- The part leads a robot joint's wires through its spinning motor shaft, and carries the output's encoder ring back to the circuit board.
- Axial positions in mm, from the stop in the output flange:
  - flange seat: 17 bore, 0–4.5, for bonding; the flange's own 14 hole continues below
  - motor shaft: 18 bore, 6.5–102.3, turning at up to 3,030 rpm
  - ball bearing, 17 bore, 103.3–107.3
  - encoder ring, 17 bore, 107.3–112.7, held by two M2 set screws at 109.3
  - circuit board from 114.5
- A 4.4 mm bundle of wires runs inside and twists 175° each way.
- It must draw out toward the flange once the set screws are eased.
- Needed: 900 a year. Dry inside the joint.

The tube must pass bearing, ring and shaft in one direction, so it has a single outside diameter over its whole length, without shoulders and broken only by a groove under the set screws. That also suits centreless grinding.

It starts as drawn 6061 tube, is turned at both ends and in the groove, and is then ground to 16.98 mm. This slides in the 17 mm seats and leaves 0.5 mm all round inside the motor shaft. The 14 mm bore matches the flange's hole, so the wires meet no step, and leaves a 1.5 mm wall. With 4.4 mm of wires inside there is room for them to twist.

It is 112.7 mm long, which ends it level with the encoder ring and 1.8 mm short of the board. Both ends have 0.3 mm chamfers, for the wires and for threading the bearing.

The groove is 0.2 mm deep and 3 mm wide, with its middle 109.3 mm from the stop. Without it the tube could jam when it is drawn out: the set screws raise burrs where they bear, and on the ground surface these would have to pass the bearing with only 0.01 mm all round. In the groove they have 0.21 mm. The wall under the screws is 1.3 mm, and the encoder ring still sits on the full diameter on both sides of the groove. To clear the groove's edge, each screw must be eased by a full turn, which is 0.4 mm.

CAD program (CadQuery, mm):

```python
"""Large wire tube. Bonded in the output flange only: with the encoder ring's screws eased, the two draw out from the front.
z = 0 is the flange's outer face; the stop, where the tube begins, is at z = 1.5"""

import cadquery as cq

SNUG = 0.02
READER_GAP = 1.8
OUTPUT_RING_T = 5
RING_SCREW = 2
SCREW_GROOVE, SCREW_GROOVE_W = 0.2, 3  # depth and width
TUBE_LIP = 1.5

case_top = 86
plate_t = 5
pillar = 25
tube_d, tube_bore = 17, 14

plate_top = case_top + plate_t
board = plate_top + pillar
tube_top = board - READER_GAP
ring_foot = tube_top - OUTPUT_RING_T

grinding_stock = 0
screw_z = ring_foot + 0.8 * RING_SCREW  # the encoder ring's set screws

tube = (
    cq.Workplane("XY", origin=(0, 0, TUBE_LIP))
    .circle((tube_d - SNUG + grinding_stock) / 2)
    .circle(tube_bore / 2)
    .extrude(tube_top - TUBE_LIP)
    .faces("<Z or >Z")
    .edges()
    .chamfer(0.3)
)

# Keeps the set screws' burrs below the ground surface, so that they pass the bearing
groove = (
    cq.Workplane("XY", origin=(0, 0, screw_z - SCREW_GROOVE_W / 2))
    .circle((tube_d + 1) / 2)
    .circle((tube_d - SNUG - 2 * SCREW_GROOVE) / 2)
    .extrude(SCREW_GROOVE_W)
)

result = tube.cut(groove)
```
